Shelf for a 250 A withdrawable drawer; allow 25 kg. Two per cabinet, 1200 a year. x from the frame's left, y back from its front, heights from the shelf's top.

- Side walls: x 41.5 and 588.5, 5.5 screws at y 62 and 423, 22.5 down. Rear wall: y 436.
- Wheel guides are spot-welded along both sides.
- Two glides, x 82 and 548, y 22: four 4.8 pegs each, 11 apart. Ramp: 2.8 pegs at x 151.5, y 40 and 76.
- Drawer's lock bolt, 16 x 3, at x 237, y 62.3, enters 5 deep as the breaker closes. Latch tooth, 3 x 10, at x 198.3, y 135.
- The drawer stands home, 35 out or 55 out. The latch holds at all three with 2 play each way; the bolt may enter only at the first two.
- An upright earth bar, 5 x 45, passes at x 388, y 405.5.
- The lower drawer's door seal presses on the front, 6-13 down; its highest screw passes 13.6 down.

The slots make this shelf part of the interlock. The lock bolt finds one only with the drawer home or 35 mm out; between them lies 27 mm of solid sheet, so the breaker can't close there. Each is 20 x 8 mm, which lets the 3 mm bolt in wherever the latch's 2 mm of play leaves the drawer. Three slots of 7 x 14 mm take the latch tooth.

It is punched and folded from 1.5 mm galvanised steel, with all holes made flat.

- Side flanges 32 mm deep carry the shelf on four screws. The wheels run right beside them: half of 25 kg at mid-span gives 123 x 361 / 4 / (1.5 x 32² / 6) = 43 MPa in a flange alone.
- The front lip is 12 mm: enough to take most of the door seal's width, yet 1.6 mm above the screw that passes beneath.
- Four beads, pressed 4 mm down, stiffen the panel and leave its top clear for the drawer.

The model, in CadQuery:

```python
"""Short shelf."""

import cadquery as cq

THIN = 1.5
BEAD_W, BEAD_H, BEAD_R = 10, 4, 4  # the flat top of a stiffening bead
CLEAR = 6
PEG = 3
FLANGE = 40
WING_LINE = 62
MID_Y = 460
MID_LINE = 37
DIVIDER_X = 590
BAY_SCREW_Y = (WING_LINE, MID_Y - MID_LINE)
PE_X = 388
PE_Y = 405.5
PE_W = 45
PE_PLAY = 0.6
BAY_X = (FLANGE + THIN, DIVIDER_X - THIN)
BACK_Y = 436
BAY_MID = sum(BAY_X) / 2
SHELF_SCREW = -22.5
SHELF_BEAD, SHELF_BEADS = 240, [(x, 290) for x in (130, 242, 298, 480)]
GLIDE_X = 82
GLIDE_Y = 22
GLIDE_PEG = 5
TEST, ISOLATED = 35, 55  # drawer positions, out from connected
SHAFT_X = 237
BRACKET_Y = 64
BOLT_W = 16
BOLT_T = 3
RAMP_PEGS = (40, 76)
LATCH_T = 3
LATCH_TOOTH = 135
TOOTH_W = 10
SHELF_PLAY = 4
LINK_T = 5
FLAG_X = 151.5
LATCH_X = 198.3


def folded(width, length, depth):
    """A sheet with its top at z = 0, bent down along both sides; the bends run along y."""
    outer = (
        cq.Workplane("XY")
        .box(width, length, depth, centered=(True, True, False))
        .edges("|Y and >Z")
        .fillet(2 * THIN)
    )
    inner = (
        cq.Workplane("XY")
        .box(width - 2 * THIN, length, depth - THIN, centered=(True, True, False))
        .edges("|Y and >Z")
        .fillet(THIN)
    )
    return outer.cut(inner).translate((0, 0, -depth))


def beaded(sheet, z, length, points):
    """A panel whose underside lies at z, with beads along y pressed down into it."""
    foot = (
        cq.Sketch()
        .rect(BEAD_W + 2 * BEAD_H, length + 2 * BEAD_H)
        .vertices()
        .fillet(BEAD_R + BEAD_H)
    )
    panel, hollows = sheet, []
    for x, y in points:
        bead = (
            cq.Workplane(cq.Plane((x, y, z), (1, 0, 0), (0, 0, -1)))
            .placeSketch(foot)
            .extrude(BEAD_H, taper=45)
        )
        panel = panel.union(bead)
        hollows.append(bead.translate((0, 0, THIN)))
    for hollow in hollows:
        panel = panel.cut(hollow)
    return panel


def glide_pegs(x=0, y=0):
    return [(x + u, y) for u in (-16.5, -5.5, 5.5, 16.5)]


def ramp_pegs(x=0):
    return [(x, y) for y in RAMP_PEGS]


def bolt_y():
    return BRACKET_Y - 0.2 - BOLT_T / 2


(left, right), rear = BAY_X, BACK_Y - 2

plate = (
    folded(right - left, rear - 4 * THIN - 2, 32)
    .union(folded(rear, right - left - 4 * THIN - 2, 12).rotate((0, 0, 0), (0, 0, 1), 90))
    .translate((BAY_MID, rear / 2, 0))
)

# screw holes through both side flanges
plate = plate.cut(
    cq.Workplane("YZ", origin=(left, 0, 0))
    .pushPoints([(y, SHELF_SCREW) for y in BAY_SCREW_Y])
    .circle(CLEAR / 2)
    .extrude(right - left)
)

# peg holes and slots in the top
plate = (
    plate.copyWorkplane(cq.Workplane("XY"))
    .pushPoints(glide_pegs(GLIDE_X, GLIDE_Y) + glide_pegs(2 * BAY_MID - GLIDE_X, GLIDE_Y))
    .circle(GLIDE_PEG / 2)
    .cutBlind(-THIN)
    .pushPoints(ramp_pegs(FLAG_X))
    .circle(PEG / 2)
    .cutBlind(-THIN)
    .pushPoints([(SHAFT_X, bolt_y() - out) for out in (0, TEST)])
    .rect(BOLT_W + SHELF_PLAY, BOLT_T + SHELF_PLAY + 1)
    .cutBlind(-THIN)
    .pushPoints([(LATCH_X, LATCH_TOOTH - out) for out in (0, TEST, ISOLATED)])
    .rect(LATCH_T + SHELF_PLAY, TOOTH_W + SHELF_PLAY)
    .cutBlind(-THIN)
    .pushPoints([(PE_X, PE_Y)])
    .rect(LINK_T + PE_PLAY, PE_W + PE_PLAY)
    .cutBlind(-THIN)
)

result = beaded(plate, -THIN, SHELF_BEAD, SHELF_BEADS)
```
